The link between shoulder and elbow of a 5 kg robot arm, 40 a year. Datum: mouth of the shoulder's socket, z toward the elbow, mm.
- The elbow's socket faces it with its mouth at z 279.
- Both sockets: bore 86, 14.5 deep, mouth chamfered 0.5, outside 100.
- Each has twelve countersunk holes for M4 screws, 7 behind the mouth, every 30° from 15°. A keyway 4 wide, at 90° in the shoulder's socket and at 270° in the elbow's, must fix the link's angle.
- Peak bending is 150 N·m anywhere along it. The camera hangs beyond the elbow, so stiffness matters more than strength.
- Supply wires, bus and camera lead run inside, with a connector Ø30 × 40 glued to the inner wall.
- It should not stand out beyond the sockets.

A tube is stiff in every direction and hides the cables, so I start from drawn 6061-T6 tube and turn a spigot on each end.

The body is 88 mm outside and 76 mm inside. Under 150 N·m along its whole length it bends by 150,000 × 279/(69,000 × 1.31 million) = 0.0005 rad (0.000464). The lever runs from the tube's middle, so a point half a metre beyond its far end moves 0.000464 × (279/2 + 500) = 0.3 mm. The 76 mm bore leaves ample room for the connector and leads.

Each spigot is 85.96 mm across and 14 mm long, a close sliding fit that ends 0.5 mm short of the socket's floor. The step up to 88 mm sets the depth, and the two steps are 279 mm apart.

The spigot's wall is 5 mm, enough for the twelve M4 threads. With those holes taken out the stress there is about 8 MPa. A reamed hole in each spigot, at 90° and 270°, takes a 4 mm pin that fits the keyway, so the link goes on at one angle only.

CAD program (OpenSCAD, mm):

```openscad
// Upper tube.

$fn = 96;

UPPER_ARM = 425;
UPPER_TUBE = [88, 76];  // outside, bore
SLIP = 0.04;
PRESS = 0.03;

side_x = 73;
socket_d = 86;
spigot_l = 14;
hollow_d = 72;
lead_in = 0.5;
screw = 4;

SPIGOT_SCREWS = 12;
UPPER_TUBE_L = UPPER_ARM - 2 * side_x;

eps = 0.01;

// A hole from the spigot's outside through its wall, towards the axis.
module radial_hole(d, angle, depth) {
    rotate([0, 0, angle])
        translate([socket_d / 2 - depth, 0, -spigot_l / 2])
            rotate([0, 90, 0])
                cylinder(d = d, h = depth + eps);
}

// The screws' threads, and the hole of the pin that clocks the spigot.
module spigot_holes() {
    wall = (socket_d - hollow_d) / 2;
    for (k = [0 : SPIGOT_SCREWS - 1])
        radial_hole(screw, (k + 0.5) * 360 / SPIGOT_SCREWS, wall + 2);
    radial_hole(screw - PRESS, 90, wall + 1);
}

// length lies between the shoulders; a spigot stands out at each end.
module link_tube(tube, length) {
    c = lead_in;
    spigot_r = (socket_d - SLIP) / 2;
    outside_r = tube[0] / 2;
    bore_r = tube[1] / 2;
    rotate_extrude($fn = 360)
        polygon([
            [bore_r, -spigot_l],
            [spigot_r - c, -spigot_l],
            [spigot_r, -spigot_l + c],
            [spigot_r, 0],
            [outside_r, 0],
            [outside_r, length],
            [spigot_r, length],
            [spigot_r, length + spigot_l - c],
            [spigot_r - c, length + spigot_l],
            [bore_r, length + spigot_l]
        ]);
}

difference() {
    link_tube(UPPER_TUBE, UPPER_TUBE_L);
    spigot_holes();
    translate([0, 0, UPPER_TUBE_L])
        rotate([180, 0, 0])
            spigot_holes();
}
```
